Job: keep a steering pinion on the splined end of an upright gearbox shaft.

- The pinion's splined bore is 36 mm across the tooth tips and about 40 mm across the roots. Its flat end face stands 1 mm beyond the shaft's end.
- One M12 × 30 screw, with an Ø18 head, enters the shaft's end. It is tightened to 10 kN and secured with threadlocker.
- The pinion has straight teeth, which push neither up nor down.
- A sheet guard lies 3 mm above the pinion and has an Ø66 hole on the same axis. The part must pass through it.
- Greasy surroundings, occasional removal.
- Four per vehicle, 48 a year.

The screw head is smaller than the bore, so this part has to bridge from one to the other. That bending sets its thickness.

A Ø60 disc rests on at least 10 mm of pinion face all round and clears the guard's hole by 3 mm. Across its middle, 10 kN makes about 38 Nm. Less the Ø13.5 hole, a 6 mm disc has a section modulus of 279 mm³, so the stress is about 137 MPa, safe in S235. At 4 mm it would exceed 300 MPa and dish.

Because the pinion stands 1 mm proud of the shaft, the disc clamps the pinion and not the shaft end. A plain laser-cut disc is enough; it is tumbled and zinc plated.

CAD program (CadQuery, mm):

```python
"""Pinion washer."""

import cadquery as cq

CLEAR = {3: 3.4, 4: 4.5, 5: 5.5, 6: 6.6, 8: 9, 10: 11, 12: 13.5, 16: 17.5, 20: 22}  # ISO 273
WALL = 6
PINION_HUB = 70

washer = (
    cq.Workplane("XY")
    .circle((PINION_HUB - 10) / 2)
    .circle(CLEAR[12] / 2)
    .extrude(WALL)
)

result = washer
```
